The clear lid over a pool robot's filter needs a block on its rear edge that hinges it and stops it when open. Take the lid's flat top as the base and the foot of the hinge axis as datum, x toward the lid's nose: the axis runs across at 5.6 mm up, on two 4 mm pins that reach in to y ±23 from fixed lugs whose inner faces are at ±28.3. Screws of 2.9 mm come up through the 2.5 mm lid at x 13, y ±41, and the lid's rear is 136 mm wide. At 161.5° open, a fixed panel must be met by a line 21.5 mm ahead of the axis and 35 mm up, and a 20 N push on the lid's edge, 185 mm from the axis, then puts about 100 N on that line. It lives outdoors in chlorinated water, 20,000 a year.

One piece can be both hinge and stop if it is tall enough, so I make a hollow wedge that rises to a ridge 35 mm up, just where the panel meets it. The lid then rests on a broad edge, and the two pins share the reaction. At its foot the wedge is 24 mm deep and 110 mm wide, which spreads the load over the lid, and it narrows to 38 mm at the ridge.

It is moulded in ASA for the weather, open below, with walls of 2.2 mm at the foot. Toward the ridge the rear slope thins to 1.6 mm and the end slopes thicken to 3 mm, under a roof of 3.5 mm. Ribs at y ±12 and ±26 carry the ridge's load down to the lid and back up the knuckles. They are 1.6 mm thick at the foot, and their draft brings them to 2.3 mm under the ridge; there they are 1.4 times as thick as the rear slope, so sink marks will show on it. That face of the mould should be grained, which makes them less plain.

The knuckles fill y 24 to 28, so there is 0.3 mm to each fixed lug and the lid can't wander sideways. Their 4.2 mm holes turn freely on the pins. Two bosses take the screws from below, so no screw head shows or catches water on top.

CAD program (CadQuery, mm):

```python
"""Hinge block."""

import math
import cadquery as cq

FINE_DRAFT = 0.6
PILOT = {2.2: 1.8, 2.9: 2.4, 3.5: 2.9, 4.2: 3.5}  # cored holes for thread-forming screws, at the mouth
LID_Z = 260
LID_SLOPE = 15
HINGE_X = -10
HINGE_Z = 268.5
HINGE_Y = 28
PIN_D = 4
BLOCK_SCREWS = ((13, -41), (13, 41))
EYE_R = 5


def tan(degrees):
    return math.tan(math.radians(degrees))


# height of the hinge axis above the sloping lid
HINGE = HINGE_X * math.sin(math.radians(LID_SLOPE)) + (HINGE_Z - LID_Z) * math.cos(math.radians(LID_SLOPE))


def outline(z, x0, x1, y, r):
    """A closed wire at height z: a rectangle from x0 to x1 and -y to y with corners of radius r."""
    return (
        cq.Workplane("XY", origin=(0, 0, z))
        .moveTo(x0 + r, -y)
        .lineTo(x1 - r, -y)
        .tangentArcPoint((r, r))
        .lineTo(x1, y - r)
        .tangentArcPoint((-r, r))
        .lineTo(x0 + r, y)
        .tangentArcPoint((-r, -r))
        .lineTo(x0, -y + r)
        .tangentArcPoint((r, -r))
        .close()
        .val()
    )


def post(x, y, length, d, draft=FINE_DRAFT):
    """A round boss or core pin, d across at its foot; it narrows upward by draft."""
    return cq.Workplane(obj=cq.Solid.makeCone(d / 2, d / 2 - length * tan(draft), length, cq.Vector(x, y, 0)))


def plate(y, width, start, end, draft=FINE_DRAFT):
    """An upright plate about y, width thick at height start; it narrows toward end by draft."""
    foot, head = width / 2, width / 2 - (end - start) * tan(draft)
    return (
        cq.Workplane("YZ")
        .polyline([(y - foot, start), (y + foot, start), (y + head, end), (y - head, end)])
        .close()
        .extrude(50, both=True)
    )


def block_skin(wall=0.0):
    rows = [(-wall, 6, 30, 55), (2, 6.05, 29.95, 54.95), (14 - 0.4 * wall, 7, 29.5, 53), (35 - 1.6 * wall, 21.5 - 1.2 * wall, 28, 19 + wall)]
    wires = [outline(z, x0 + wall, x1 - wall, y - wall, 3 - wall) for z, x0, x1, y in rows]
    return cq.Workplane(obj=cq.Solid.makeLoft(wires, True))


def block_eye():
    """A hinge eye on its lug, drawn across the whole width."""
    lug = (
        cq.Workplane("XZ")
        .polyline([(0, HINGE - 4), (6, 0), (7.5, 0), (8, HINGE + 7), (0, HINGE + EYE_R - 0.1)])
        .close()
        .extrude(60, both=True)
    )
    return lug.union(cq.Workplane("XZ").center(0, HINGE).circle(EYE_R).extrude(60, both=True))


block = block_skin().cut(block_skin(2.2))

# the two slices of the eye that stay, with drafted cheeks
knuckle = block_eye().intersect(plate(HINGE_Y - 2, 4.4, HINGE - 19, HINGE + 19))
block = block.union(knuckle).union(knuckle.mirror("XZ"))

for x, y in BLOCK_SCREWS:
    block = block.union(post(x, y, 30, 5.8, -FINE_DRAFT).intersect(block_skin(1)))

# ribs under the ridge and behind the knuckles
for y in (12, HINGE_Y - 2):
    rib = plate(y, 1.6, 0, 36, -FINE_DRAFT).intersect(block_skin(1))
    block = block.union(rib).union(rib.mirror("XZ"))

# pin holes
block = block.cut(cq.Workplane("XZ").center(0, HINGE).circle((PIN_D + 0.2) / 2).extrude(60, both=True))

# cored holes for the thread-forming screws, with their lead-in
for x, y in BLOCK_SCREWS:
    block = block.cut(post(x, y, 16, PILOT[2.9]).union(post(x, y, 0.6, PILOT[2.9] + 0.8, 45)))

result = block
```
